A V-belt drive on the back of a saw needs a fixed back wall, to which a hinged plastic lid closes.

Datum: the driven shaft's axis, on the housing's flat face; x toward the motor shaft, y to the lower side, z outward.
- On the same face lies a round cover, 57 mm across, about the datum.
- Two M5 threads in the face at x -3, y 37 and x -25, y 27. There is no other support.
- Motor shaft: 16 mm, at x 236. It shifts up to 24 mm when the belt is slackened.
- Pulleys start at z 5.
- Lid: at z 6 its inside runs 50 mm round the datum and 63 mm round the motor shaft, leaning inward by 3°. An M4 screw shuts it on the upper long side at x 147, z 16.
- Lid hinge: two 3 mm rivets at x -42, y ±8.
- 1,200 a year.

The wall hangs from two screws at one end and reaches some 290 mm past the datum, so it must be stiff by itself. I use 3 mm S235, laser-cut, bent and painted. It also leaves 2 mm to the pulleys.

Both long edges are folded up into tabs 148 mm long. They stiffen the span, and they lean in by 3° so that the lid's sides lie against them. The upper tab has a 5.4 mm hole for an M4 clinch nut, as the sheet alone is thin for a thread that is used at every belt change.

Along the sides the outline follows the lid, 6 mm inside it, which is the room the bends need. A 58 mm hole fits round the bearing cover. The motor shaft gets a 70 mm hole: 24 mm of shift plus its 8 mm radius is 32 mm, inside the hole's 35 mm.

CAD program (FreeCAD, mm):

```python
"""Belt tray."""

from math import asin, cos, degrees, hypot, radians, sin, tan
import FreeCAD as App
import Part
from FreeCAD import Vector

DRIVE_X = -100
BOW_BACK = 205
MODULE = 2
TEETH = 27
WORM_D = 22
WORM_Z = 86
LEAD_ANGLE = degrees(asin(MODULE / WORM_D))
GEAR_D = MODULE * TEETH / cos(radians(LEAD_ANGLE))
WORM_X = DRIVE_X - (WORM_D + GEAR_D) / 2
BOSS_D = 58
HINGE_X, HINGE_Z, PLATE_LEAN = 6, 83, 23
PLATE = App.Placement(Vector(HINGE_X, 0, HINGE_Z), App.Rotation(Vector(0, 1, 0), -PLATE_LEAN))  # the hinged plate that carries the motor, in the coordinates of the saw's frame
MOTOR_AXIS = (104.9, 62)
MOTOR_X, _, MOTOR_Z = PLATE.multVec(Vector(MOTOR_AXIS[0], 0, MOTOR_AXIS[1]))
TRAY_SCREWS = [Vector(WORM_X + x, BOW_BACK, WORM_Z - 35) for x in (-12, 12)]
BELT_SPAN = hypot(MOTOR_X - WORM_X, MOTOR_Z - WORM_Z)
BELT = App.Placement(
    Vector(WORM_X, BOW_BACK, WORM_Z),
    App.Rotation(Vector(MOTOR_X - WORM_X, 0, MOTOR_Z - WORM_Z), Vector(), Vector(0, 1, 0), "ZXY"),
)  # the brief's datum and axes, in the same coordinates
GUARD_R = (50, 63)
GUARD_DRAFT = 3
GUARD_FLAT = 20
TRAY_T = 3
TAB_X = (16, 164)
TAB_L = TAB_X[1] - TAB_X[0]
FOLD = radians(90 + GUARD_DRAFT)


def section(r, angle, up=0):
    """A point (y, z) of a folded edge: at radius r of the bend, then up along the tab."""
    return Vector(0, r * sin(angle) + up * cos(angle), 2 * TRAY_T - r * cos(angle) + up * sin(angle))


# Round about both pulleys, with a flat for the hinge at the narrow end.
r0, r1 = (r - 2 * TRAY_T for r in GUARD_R)
lean = asin((r1 - r0) / BELT_SPAN)
half = [(x, r0 / cos(lean) + x * tan(lean)) for x in (-r0 - 4, BELT_SPAN + r1)]
screws = [BELT.inverse().multVec(mouth) for mouth in TRAY_SCREWS]
rivets = [(-42, y) for y in (-8, 8)]

corners = [Vector(x, y, 0) for x, y in [*half, *[(x, -y) for x, y in half[::-1]]]]
tray = Part.Face(Part.makePolygon(corners + corners[:1])).extrude(Vector(0, 0, TRAY_T))
narrow = [e for e in tray.Edges if e.BoundBox.ZLength > TRAY_T / 2 and e.CenterOfMass.x < 0]
tray = tray.makeFillet(r0 - GUARD_FLAT / 2, narrow)
wide = [e for e in tray.Edges if e.BoundBox.ZLength > TRAY_T / 2 and e.CenterOfMass.x > BELT_SPAN]
tray = tray.makeFillet(r1 - 1, wide)

holes = [(0, 0, BOSS_D), (BELT_SPAN, 0, 70)]
holes += [(p.x, p.y, 5.5) for p in screws]
holes += [(x, y, 3.1) for x, y in rivets]
for x, y, d in holes:
    tray = tray.cut(Part.makeCylinder(d / 2, TRAY_T + 2, Vector(x, y, -1)))

# The tray's two long edges, each folded up to lie inside the belt cover
outer_end, outer_top = section(2 * TRAY_T, FOLD), section(2 * TRAY_T, FOLD, 17)
inner_end, inner_top = section(TRAY_T, FOLD), section(TRAY_T, FOLD, 17)
profile = Part.Wire([
    Part.Arc(Vector(0, 0, 0), section(2 * TRAY_T, FOLD / 2), outer_end).toShape(),
    Part.LineSegment(outer_end, outer_top).toShape(),
    Part.LineSegment(outer_top, inner_top).toShape(),
    Part.LineSegment(inner_top, inner_end).toShape(),
    Part.Arc(inner_end, section(TRAY_T, FOLD / 2), Vector(0, 0, TRAY_T)).toShape(),
    Part.LineSegment(Vector(0, 0, TRAY_T), Vector(0, 0, 0)).toShape(),
])
tab = Part.Face(profile).extrude(Vector(TAB_L, 0, 0)).translated(Vector(TAB_X[0], r0, 0))
lip = max(tab.Faces, key=lambda f: f.CenterOfMass.z)
tab = tab.makeFillet(4, [e for e in lip.Edges if e.Length < TAB_L / 2])

# for a clinch nut
normal = Vector(0, -sin(FOLD), cos(FOLD))
centre = Vector(TAB_X[1] - 14, r0, 0) + section(2 * TRAY_T, FOLD, 10)
tab_hole = Part.makeCylinder(5.4 / 2, 2 * (TRAY_T + 1), centre - normal * (TRAY_T + 1), normal)

rear_tab = tab.rotated(Vector(0, 0, 0), Vector(0, 0, 1), degrees(lean))
front_tab = tab.cut(tab_hole).mirror(Vector(0, 0, 0), Vector(0, 1, 0))
front_tab = front_tab.rotated(Vector(0, 0, 0), Vector(0, 0, 1), -degrees(lean))

result = tray.fuse(rear_tab).fuse(front_tab).removeSplitter()
Part.show(result)
```
